The tail of a subsea launcher's aluminium fairing is open at the back. Close it with a panel that can be taken off on deck.

Heights are from the fairing's lower edge, widths from the middle, in mm:
- Side panels: inner faces at ±846, upright to 1,230; above that they curve inward on a radius of 346.
- Two fins, 15 thick, with inner faces at ±800, start at 1,290.
- The roof's underside is at 1,576.
- Two steel posts, 100 wide at ±600, have M10 threads at 290 and 1,090. Their rear faces lie 4 inside the fairing's end.
- The tail floods, and must empty quickly as it leaves the water.
- On deck the launcher stands on its vehicle, with the fairing's lower edge 2,410 above the deck.
- Weight counts. One a year.

A flat panel needs no forming, so it is one laser-cut sheet of 5052-H32, an alloy that stands sea water, and is then painted. At 4 mm thick it fills the step behind the posts and ends flush with the fairing.

The outline keeps small gaps to everything it meets, so the panel lifts off without dragging on paint: 2 to 4 mm at the side panels, 2 mm at the roof, 1 mm beside each fin. Under the fins it steps in from ±838 to ±799 mm and carries on up between them.

A window of 900 × 900 mm, with corners of 150 mm, lets the water out. It also saves 0.79 m² × 4 mm × 2,680 kg/m³ ≈ 8.5 kg. The window ends 100 mm inside the posts.

Four M10 screws hold the panel, and one key undoes them all. But nothing else carries its 1.84 m² × 4 mm × 2,680 kg/m³ ≈ 20 kg, and the upper screws are 3.5 m above the deck. So it takes two people on a platform: one holds the panel while the other undoes the screws.

CAD program (build123d, mm):

```python
"""Transom, drawn in its place on the launcher: the fairing's lower edge lies at z = 2410, and its end at y = 2860."""

from build123d import *

UP = (0, 0, 1)
PORT = (1, 0, 0)
AFT = (0, 1, 0)
SIDES = (1, -1)  # port, starboard


def at(x, y, z, up=UP, right=None):
    """A place whose z axis points up and whose x axis points right."""
    return Location(Plane((x, y, z), x_dir=right or (AFT if up[0] else PORT), z_dir=up))


CLEARANCE = {3: 3.4, 6: 6.6, 8: 9, 10: 11, 12: 13.5, 16: 17.5, 20: 22}  # ISO 273 medium
SKIN, SEAM = 4, 2
SKIRT_Z, CROWN_Z, SHOULDER_R = 2410, 3990, 350
L_HALF, NOSE_Y, STERN_Y = 1300, -2340, 2860
PLAN = [(720, NOSE_Y, 370), (L_HALF, -1360, 700), (L_HALF, 1020, 1500), (850, STERN_Y, 0)]  # the port side's corners and their radii
TRANSOM_WINDOWS = [(0, 3200, 900, 900)]
PANEL_SCREW_ZS = (2700, 3500)
PANEL_POST_TOP = CROWN_Z - SHOULDER_R
FIN_X = 800
FIN = [(1400, 3700, 20), (1400, 4020, 100), (2000, 5010, 250), (2460, 5160, 350), (STERN_Y, 4990, 150), (STERN_Y, 3700, 20)]
TRUSS_X = 600
ROOF_Z = CROWN_Z - SKIN


def outline(plane, points):
    """A sketch through the points; a third figure rounds that corner."""
    with BuildSketch(plane) as sketch:
        Polygon(*[p[:2] for p in points], align=None)
        for u, v, radius in [p for p in points if len(p) > 2 and p[2]]:
            fillet(sketch.vertices().sort_by_distance((u, v, 0))[0], radius)
    return sketch.sketch


def windows(plane, rows, radius=30):
    """A sketch of round-cornered windows, each (u, v, wide, high)."""
    with BuildSketch(plane) as sketch:
        for u, v, wide, high in rows:
            with Locations((u, v)):
                RectangleRounded(wide, high, min(radius, wide / 2 - 1, high / 2 - 1))
    return sketch.sketch


def cut_through(sketch, reach=2000):
    extrude(sketch, reach, both=True, mode=Mode.SUBTRACT)


def holes(places, d, depth):
    """Plain holes, each down the z axis of its place."""
    with Locations(*places):
        Cylinder(d / 2, depth, align=(Align.CENTER, Align.CENTER, Align.MAX), mode=Mode.SUBTRACT)


def both_sides(points):
    return points + [(-u, *rest) for u, *rest in points[::-1]]


TRANSOM_SEATS = [at(s * TRUSS_X, STERN_Y, z, AFT) for s in SIDES for z in PANEL_SCREW_ZS]

edge, between, step = PLAN[3][0] - SKIN - SEAM, FIN_X - SEAM / 2, FIN[0][1] - SEAM
side = [(edge, SKIRT_Z, 3), (edge, PANEL_POST_TOP, 200), (edge - 6, step, 3), (between, step, 3), (between, ROOF_Z - SEAM, 3)]
with BuildPart() as transom:
    extrude(outline(Plane.XZ.offset(-STERN_Y), both_sides(side)), SKIN)
    cut_through(windows(Plane.XZ.offset(-STERN_Y), TRANSOM_WINDOWS, 150))
    holes(TRANSOM_SEATS, CLEARANCE[10], SKIN)

result = transom.part
```
